- Closes a cable box behind a welding robot and carries its two cabinet connectors, which are plugged and latched by hand.
- Datum: lid centre, x across, y up.
- Box rim: 180.6 x 136.6 mm, M5 threads at (±82, ±60), with a foam seal inside the rim.
- Connectors: centred at x ±54. One carries the motors' 220 V. Each needs an opening 34 x 66 mm and is held by four M4 x 8 screws at ±16 and ±41.5 from its centre, through a 4 mm flange. A rubber band 1 to 3 mm outside the opening seals on the lid.
- A board, 56 x 84 mm, hangs 12 mm behind the lid's outer face on four press-in stand-offs of 4.2 mm, at (±23, ±37).
- IP54; allow 100 N of cable pull.
- 400 a year.

Three seals and eight small threads want the same thing, a flat and fairly thick plate. I take 4.76 mm S235. After the connector's flange, an M4 x 8 screw has 4 mm left, and the lid gives all of that a thread: 5.7 turns. Sheet of 3.04 mm would give 4.3, and the lid would bend nearly four times as far between its corner screws. The same thickness holds the four stand-offs squarely.

The outline is 181 x 137 mm with 7 mm corners and covers the box's rim. The laser cuts it and the two connector openings. The M4 threads and the stand-offs' seats are drilled in a jig, because their size matters more than a laser-cut edge gives.

The openings leave 74 mm of solid plate between them, so the 56 mm board hangs there without touching the connectors' backs. The lid has no ribs or folds, so all three seals lie on plain surface. It is powder-coated.

Twelve holes lead into the box past the seals: the eight M4 threads and the seats of the four stand-offs. Each M4 thread is closed by its own screw, set in thread lock. The stand-offs are of the closed-end kind, shut at the lid's outer face and threaded M3 from the board's side only. The board's M3 x 6 screws pass 1.6 mm of board and reach 4.4 mm into these 12 mm stand-offs, so no hole is left open to splashes, even with the board off.

A plain lid would have no sure earth, since its coat parts it from the box, and 220 V lies behind it: one loose wire could make it live. So an M5 x 12 stud is welded to its inner face at (0, 52), which takes no further hole. The stud and the face for 7 mm round its middle are masked from the powder. The 10 mm ring of a 2.5 mm² earth wire lies there under a toothed washer and a nut, 5 mm clear of the board's edge. The wire is long enough to stay on when the lid is taken off the box.

An earth screw should hold one wire only, so this one needs its own on the robot's base. I ask the base's designer for an M5 thread inside the box at (78, 32), 10 mm deep, with its seat bare of paint.

The part in OpenSCAD (millimetres):

```openscad
// Connector lid.

$fn = 96;

LID_T = 4.76;
CLEAR_M5 = 5.5;

function grid(xs, ys) = [for (x = xs, y = ys) [x, y]];
function both(v) = [-v, v];

BOX_W = 184;
BOX_H = 140;
LID_SPOTS = grid(both(BOX_W / 2 - 10), both(BOX_H / 2 - 10));
// cut-out for a size 10 B industrial connector
SOCKET_Y = 54;
SOCKET_W = 34;
SOCKET_H = 66;
SOCKET_SPOTS = grid(both(16), both(41.5));
SOCKET_HOLE_D = 4;  // M4, tapped
BOARD_SPOTS = grid(both(23), both(37));
BOARD_HOLE_D = 4.2;
// M5, welded to the inner face; it and the face for 7 round its middle are masked from the powder
EARTH_STUD_D = 5;
EARTH_STUD_L = 12;
EARTH_SPOT = [0, 52];

// A centred rectangle with rounded corners
module oblong(w, h, r) {
    offset(r) square([w - 2 * r, h - 2 * r], center = true);
}

// Like holes in the face
module holes(spots, d) {
    for (spot = spots) translate(spot) circle(d = d);
}

module lid_face() {
    difference() {
        oblong(BOX_W - 3, BOX_H - 3, 7);
        for (x = both(SOCKET_Y)) translate([x, 0]) {
            oblong(SOCKET_W, SOCKET_H, 3);
            holes(SOCKET_SPOTS, SOCKET_HOLE_D);
        }
        holes(LID_SPOTS, CLEAR_M5);
        holes(BOARD_SPOTS, BOARD_HOLE_D);
    }
}

module lid_plate() {
    linear_extrude(LID_T) lid_face();
}

// The earth stud is drawn 1 into the lid, so that the weld makes them one solid
module earth_stud() {
    r = EARTH_STUD_D / 2;
    translate(EARTH_SPOT) rotate_extrude()
        polygon([
            [0, 1],
            [0, -EARTH_STUD_L],
            [r - 0.5, -EARTH_STUD_L],
            [r, 0.5 - EARTH_STUD_L],
            [r, 1]
        ]);
}

union() {
    lid_plate();
    earth_stud();
}
```
